Some customers' older tools centre on a 50 mm H7 bore, but our robot's tool adapter offers a 100 mm H7 recess, 8 mm deep. Make the piece that bridges the two.

Taking the adapter's front face as zero, the recess floor lies at −8 and has two M4 threads, 9 mm deep, at 40 mm each side of the axis. A 62 mm hole runs through the middle of the floor. The tool sits flat on the front face, and nothing except the centring spigot may stand above it. The tool's bore is at least 10 mm deep.

The tool's own screws and dowel carry the weight and the torque. This piece only centres, and is taken out for other tools. One with each robot, 3,000 a year.

Both fits must share one axis, so the part is turned from bar in one piece. C45 stands up to repeated fitting better than a soft steel, and blackening is thin enough not to spoil the fits.

The base is 99.97 mm in diameter, an easy slide in the 100 mm recess. At 7.5 mm thick it stays 0.5 mm below the front face, so the tool always seats on the adapter. The spigot is 49.97 mm in diameter and 8.5 mm long. It stands 8 mm above the face and cannot touch the bottom of a 10 mm bore.

Two M4 screws are enough, because they only keep the part from falling out. Their heads sink into counterbores 8 mm wide and 4.5 mm deep. Three millimetres remain under each head, and a 10 mm screw then reaches 7 mm into the adapter.

The part in build123d (millimetres):

```python
"""Centring boss. Its underside is z = 0 and lies on the recess floor, so the adapter's front face is at z = 8; the spigot points to +z."""

import math
from typing import NamedTuple
from build123d import *

STOCK = 3
PITCH = {4: 0.7, 5: 0.8, 6: 1, 8: 1.25, 10: 1.5, 12: 1.75, 16: 2, 20: 2.5, 24: 3}
CLEAR = {4: 4.5, 5: 5.5, 6: 6.6, 8: 9, 10: 11, 12: 13.5, 16: 17.5, 20: 22}
PLAY = 0.03  # off a spigot or a shaft that slides into its bore


def polar(r, angle):
    return r * math.cos(math.radians(angle)), r * math.sin(math.radians(angle))


def ring(d, count, start=0.0, skip=()):
    """Points evenly spaced on a circle."""
    return [polar(d / 2, start + 360 * k / count) for k in range(count) if k not in skip]


def corners(w, h, u=0.0, v=0.0):
    return [(u + a * w / 2, v + b * h / 2) for a, b in ((-1, -1), (1, -1), (1, 1), (-1, 1))]


def look(way, x=0.0, y=0.0, z=0.0):
    """The plane through a point that looks along "+X" ... "-Z"; its u is X, or Y if it looks along X."""
    normal = [(1 if way[0] == "+" else -1) * (way[1] == a) for a in "XYZ"]
    return Plane((x, y, z), (0, 1, 0) if way[1] == "X" else (1, 0, 0), normal)


def arcs_face(arcs):
    """The face inside arcs (start, middle, end) and points that straight lines link."""
    edges = []
    for this, following in zip(arcs, arcs[1:] + arcs[:1]):
        if len(this) == 3:
            edges.append(Edge.make_three_point_arc(*this))
        if (this[-1] - following[0]).length > 1e-6:
            edges.append(Edge.make_line(this[-1], following[0]))
    face = Face(Wire(edges))
    return face if face.normal_at().Z > 0 else -face


def outline(points, on=Plane.XY, r=0.0):
    """A polygon of (u, v) or (u, v, corner radius)."""
    arcs = []
    for k, p in enumerate(points):
        here, radius = Vector(p[:2]), p[2] if len(p) > 2 else r
        a, b = ((Vector(points[i % len(points)][:2]) - here).normalized() for i in (k - 1, k + 1))
        half = math.radians(a.get_angle(b)) / 2
        arcs.append([here + a * (radius / math.tan(half)), here + (a + b).normalized() * (radius / math.sin(half) - radius), here + b * (radius / math.tan(half))] if radius else [here])
    return on * arcs_face(arcs)


def spin(points, on=Plane.XY, mode=Mode.ADD):
    """Revolves (radius, height[, corner radius]) about the normal of a plane."""
    revolve(outline(points, Plane(on.origin, on.x_dir, -on.y_dir)), Axis(on.origin, on.z_dir), mode=mode)


class Seat(NamedTuple):
    """A round face or recess with its floor in a plane. core: the hole already there; lead: the chamfer of a seat that fits."""
    on: Plane
    d: float
    high: float = STOCK + 1
    core: float = 0
    lead: float = 0
    at: tuple = ((0, 0),)


class Land(NamedTuple):
    """A flat face, or a keyseat, milled down to a plane."""
    on: Plane
    w: float
    h: float
    at: tuple = ((0, 0),)
    high: float = STOCK + 1
    r: float = 10


class Groove(NamedTuple):
    """A groove for an O-ring of 2 mm cord, with its floor in a plane; d is its mean diameter."""
    on: Plane
    d: float
    w: float = 3
    high: float = 1.5
    at: tuple = ((0, 0),)


class Collar(NamedTuple):
    """The ring behind a flange that its screws bear on, with its floor in a plane."""
    on: Plane
    d: float
    core: float
    high: float
    at: tuple = ((0, 0),)


class Vee(NamedTuple):
    """A short notch along u, sunk into a plane by a pointed cutter; a slanted drill starts square on its flank. d: its width; slope: that of its flanks."""
    on: Plane
    d: float
    long: float
    slope: float
    at: tuple = ((0, 0),)

    def deep(self):
        return self.d / 2 * math.tan(math.radians(self.slope))

    def flank(self):
        return Plane(self.on.location * Pos(0, -self.d / 4, -self.deep() / 2) * Rot(-self.slope, 0, 0))


class Holes(NamedTuple):
    """Holes from a plane down: "drill", "ream", "tap" or "tap through"; sink: diameter and depth of a counterbore; fine: the pitch of a fine thread."""
    on: Plane
    at: list
    d: float
    depth: float
    kind: str = "drill"
    sink: tuple = ()
    fine: float = 0

    def pitch(self):
        return self.fine or PITCH[self.d]

    def places(self, lift=0.0):
        return [self.on.location * Pos(u, v, lift - (self.sink[1] if self.sink else 0)) for u, v in self.at]

    def drilled(self):
        """Diameter and full depth of the drilled hole."""
        if self.kind.startswith("tap"):
            return math.floor((self.d - self.pitch()) * 10 + 0.51) / 10, self.depth + 2.5 * self.pitch()
        return self.d, self.depth


def machine(cuts):
    """Takes seats, lands and holes out of the piece being built."""
    faces, holes = [], []
    for cut in cuts:
        with BuildPart(mode=Mode.PRIVATE) as tool:
            if isinstance(cut, Land):
                extrude(outline(corners(cut.w, cut.h), r=cut.r), cut.high)
            elif isinstance(cut, Groove):
                spin(corners(cut.w, cut.high, cut.d / 2, cut.high / 2))
            elif isinstance(cut, Collar):
                hoop(cut.core, cut.d, 0, cut.high)
            elif isinstance(cut, Vee):
                extrude(outline([(-cut.d / 2, 0), (0, -cut.deep()), (cut.d / 2, 0)], look("+X")), cut.long / 2, both=True)
                for end in (1, -1):
                    spin([(0, -cut.deep()), (cut.d / 2, 0), (0, 0)], Plane((end * cut.long / 2, 0, 0), (0, 1, 0), (0, 0, 1)))
            elif isinstance(cut, Seat):
                r, c = cut.d / 2, cut.lead
                spin([(0, 0), (r, 0), *([(r, cut.high - c)] if c else []), (r + c, cut.high), (0, cut.high)])
            else:
                r, (drill, deep) = cut.d / 2, cut.drilled()
                mouth = [(cut.sink[0] / 2, 0), (cut.sink[0] / 2, -cut.sink[1]), (r, -cut.sink[1])] if cut.sink else [(r, 0)]
                end = [(drill / 2, -cut.depth), (drill / 2, -deep), (0, -deep)] if cut.kind == "tap" else [(0, -cut.depth)]
                spin([(0, 0), *mouth, (r, -cut.depth), *end])
        (holes if isinstance(cut, Holes) else faces).extend(tool.part.moved(cut.on.location * Pos(u, v)) for u, v in cut.at)
    for tools in filter(None, (faces, holes)):
        add(tools, mode=Mode.SUBTRACT)


class Turned(NamedTuple):
    """Steps of (diameter, length) outside and inside; grooves of (diameter, from, width[, corner radius])."""
    outside: list
    inside: list = ()
    grooves: list = ()
    edge: float = 0.5

    def length(self):
        return sum(step[1] for step in self.outside)


def contour(steps, edge, way):
    """(radius, z) along steps, with the proud corners chamfered; way is 1 outside and -1 inside."""
    points, z = [], 0
    for k, (d, length) in enumerate(steps):
        first, last = (not 0 <= i < len(steps) or way * (d - steps[i][0]) > 2 * edge for i in (k - 1, k + 1))
        points += [(d / 2 - way * edge, z), (d / 2, z + edge)] if first else [(d / 2, z)]
        z += length
        points += [(d / 2, z - edge), (d / 2 - way * edge, z)] if last else [(d / 2, z)]
    return points


def turn(piece, on=Plane.XY):
    bore = contour(piece.inside, piece.edge, -1) if piece.inside else [(0, 0), (0, piece.length())]
    spin(contour(piece.outside, piece.edge, 1) + bore[::-1], on)
    for d, z, w, *r in piece.grooves:
        spin([(d / 2, z, *r), (d / 2 + 4, z), (d / 2 + 4, z + w), (d / 2, z + w, *r)], mode=Mode.SUBTRACT)


def hoop(bore, d, z0, z1, mode=Mode.ADD):
    spin([(bore / 2, z0), (d / 2, z0), (d / 2, z1), (bore / 2, z1)], mode=mode)


FACE_PILOT = 100
FACE_DEEP = 8
CENTRING_BOSS = Turned([(FACE_PILOT - PLAY, FACE_DEEP - 0.5), (50 - PLAY, 8.5)])  # for tools with a 50 H7 bore; it is unscrewed for those with a spigot
BOSS_HOLES = Holes(look("+Z", z=FACE_DEEP - 0.5), ring(80, 2), CLEAR[4], FACE_DEEP - 0.5, sink=(8, 4.5))
piece = CENTRING_BOSS
cuts = [BOSS_HOLES]

with BuildPart() as p:
    turn(piece)
    machine(cuts)

result = p.part
```
